The top of a slider has an open trough through which a moving steel strip passes. This part closes the trough from above. Datum: the middle of the slider's top face, which is 94 mm long and 80 mm wide.

- The trough is 55 mm wide and runs the full length.
- Six pads for the customer's tool stand 2 mm above the face: at the middle and 37.5 mm to either side along the length, each 17 mm long, and from 27.5 mm outward across the width. Nothing may stand above them.
- M3 threads lie 18.75 mm from the middle along and 32.5 mm across, four in all. The screws have heads 0.8 mm high.
- Two plastic end caps reach in, flush with the face. Their keys, 23 to 28 mm from the middle along and out to 32 mm across, must be held down.
- Chips fall on it. It carries no load.
- 600 a year.

Cover and screw head must stay below the 2 mm pads. With 0.91 mm sheet they reach 0.91 + 0.8 = 1.71 mm; sheet of 1.21 mm would come to 2.01 mm and touch the tool.

The outline is a strip of 94 x 54.4 mm over the trough, with two cross arms, 19.9 mm wide, that run out between the pads to 79.4 mm. All gaps to the pads are 0.3 mm. The arms carry the four screw holes and reach 28.7 mm from the middle, so they also lie over the end caps' keys and hold the caps without screws of their own.

It is laser-cut from 304, which takes chips and wiping without a coating, and tumbled to take the edges off. It needs no bend.

The part in OpenSCAD (millimetres):

```openscad
// Slider cover.

$fn = 96;

clear_3 = 3.4;  // ISO 273 medium
edge = 0.5;
sides = [-1, 1];
table_l = 94;
table_w = 80;
pad_l = 17;
pad_pitch = 37.5;
pad_rows = 65;
cover_t = 0.91;
cover_gap = 0.3;
cover_screws = [for (a = sides, b = sides) [a * pad_pitch / 2, b * pad_rows / 2]];
trough_w = 55;

module rounded_rectangle(size, r) {
    offset(r = r)
        square([size[0] - 2 * r, size[1] - 2 * r], center = true);
}

module cover() {
    linear_extrude(height = cover_t)
        difference() {
            union() {
                square([table_l, trough_w - 2 * cover_gap], center = true);
                for (a = sides)
                    translate([a * pad_pitch / 2, 0])
                        rounded_rectangle([pad_pitch - pad_l - 2 * cover_gap,
                                           table_w - 2 * cover_gap], edge);
            }
            for (p = cover_screws)
                translate(p)
                    circle(d = clear_3);
        }
}

cover();
```
